Two of these end the steering travel of a small battery vehicle, one at each lock, so 400 are needed a year. Each passes through two decks with 20.5 mm holes; from the upper deck's top face, the lower deck's underside is 63 mm down. Below that it carries a polyurethane sleeve, 20 mm bore, 32 mm outside and 50 mm long, which must stay on but be replaceable. At one lock, a shock absorber on the steering strikes the sleeve 39 mm below the lower deck and takes up to 72 J over 19 mm, a mean force of 3.8 kN. A steering plate sweeps past 124 mm below the datum face.

The blow lands on an overhanging end, so bending at the lower deck sets the diameter: 3,800 × 39 = 148 N m, or 190 MPa in a 20 mm pin. C45 stands that. The two decks hold the pin at two levels, so it needs neither weld nor press fit.

It is turned from bar and zinc plated. A 26 mm head, 3 mm high, rests on the upper deck. The groove for a retaining clip starts 113 mm below the head, just where the sleeve ends, and the clip is wider than the sleeve's bore. Once the clip is off, the pin lifts out and a worn sleeve comes away.

The clip for a 12 mm groove suits shafts up to 18 mm, so the tip beyond the groove is reduced to 16. The pin ends at 117 mm, 7 mm above the sweeping plate.

The model, in FreeCAD:

```python
"""Stop pin."""

import FreeCAD as App
import Part
from FreeCAD import Vector

DECK_Z = 207
TOP_Z = 270
STOP_PIN_D = 20
SLEEVE_L = 50


def half_section(points):
    """The (radius, z) outline of a turned piece."""
    corners = [Vector(x, 0, z) for x, z in points]
    return Part.Face(Part.makePolygon(corners + corners[:1]))


CLIPS = {8: (16, 1), 12: (23, 1.3)}  # groove: outside, thickness
STOP_GRIP = TOP_Z - DECK_Z + SLEEVE_L
d = STOP_PIN_D
grip = STOP_GRIP
groove = 12
tip_d = 16
chamfer = 0.8

r = d / 2 - 0.025
tip = tip_d / 2
groove_end = -grip - CLIPS[groove][1] - 0.05
profile = half_section([
    (0, 3),
    (r + 3 - chamfer, 3),
    (r + 3, 3 - chamfer),
    (r + 3, 0),
    (r, 0),
    (r, -grip),
    (groove / 2, -grip),
    (groove / 2, groove_end),
    (tip, groove_end),
    (tip, -grip - 4 + chamfer),
    (tip - chamfer, -grip - 4),
    (0, -grip - 4),
])

result = profile.revolve(Vector(0, 0, 0), Vector(0, 0, 1), 360)
Part.show(result)
```
